Two of these carry the floor of a grain crusher's chamber and press it upward with about 100 N each, however hard the owner tightens the screw. Radii run from the chamber's axis, heights from the face of a 12 mm weld pad under the floor at radius 58. A pillar with an M5 thread, 8 mm across flats, ends 0.5 mm above that face at radius 98. Outside it stands a hoop, 104.8 to 106 mm in radius, with a notch 19 mm wide, open at its lower edge 11.5 mm below the pad; the part should fill the notch's lower end against flying meal. Nothing may pass radius 120. Yearly need is 40,000.

The force must not depend on torque, so the holder is a leaf spring with a fixed travel: the screw draws it up 0.5 mm until it is solid on the pillar, and further tightening adds nothing to the floor's load.

The strip is 18 mm wide and 1.5 mm thick, with 34 mm from the pad's edge to the screw's axis. I estimate 260 MPa in it, allowing for the floor's own give. Mild sheet could take a set at that, so I use S355. The first pieces must confirm force and stress.

It is 57 mm long and reaches 8 mm past the pad's centre for the weld. The outer end is bent down 11 mm and fills the notch's lower end with 0.5 mm a side, its outer face at radius 107. The 5.5 mm hole lies 9 mm in from that face.

The part in build123d (millimetres):

```python
"""Floor holder, drawn upside down: z = 0 is the face that meets the pad, and +z points down in the machine.
+x points outward, and x = 0 is the outer face, at radius 107."""

from build123d import *

M5_CLEAR = 5.5
HOLDER_L, HOLDER_W, HOLDER_H, HOLDER_T, HOLDER_CORNER, HOLDER_R = 57, 18, 11, 1.5, 1, 107
PILLAR_CIRCLE = 98


def bent_angle(length, width, height, t, corner):
    """A strip that lies along -x and is bent up at x = 0, with an inside radius of one thickness."""
    with BuildPart() as angle:
        with BuildSketch(Plane.XZ):
            with BuildLine():
                FilletPolyline((-length, t / 2), (-t / 2, t / 2), (-t / 2, height), radius=1.5 * t)
            trace(line_width=t)
        extrude(amount=width / 2, both=True)
        fillet(angle.edges().filter_by(Axis.Z).group_by(Axis.X)[0] + angle.edges().filter_by(Axis.X).group_by(Axis.Z)[-1], corner)
    return angle.part


with BuildPart() as holder:
    add(bent_angle(HOLDER_L, HOLDER_W, HOLDER_H, HOLDER_T, HOLDER_CORNER))
    with Locations((PILLAR_CIRCLE - HOLDER_R, 0)):
        Hole(M5_CLEAR / 2)

result = holder.part
```
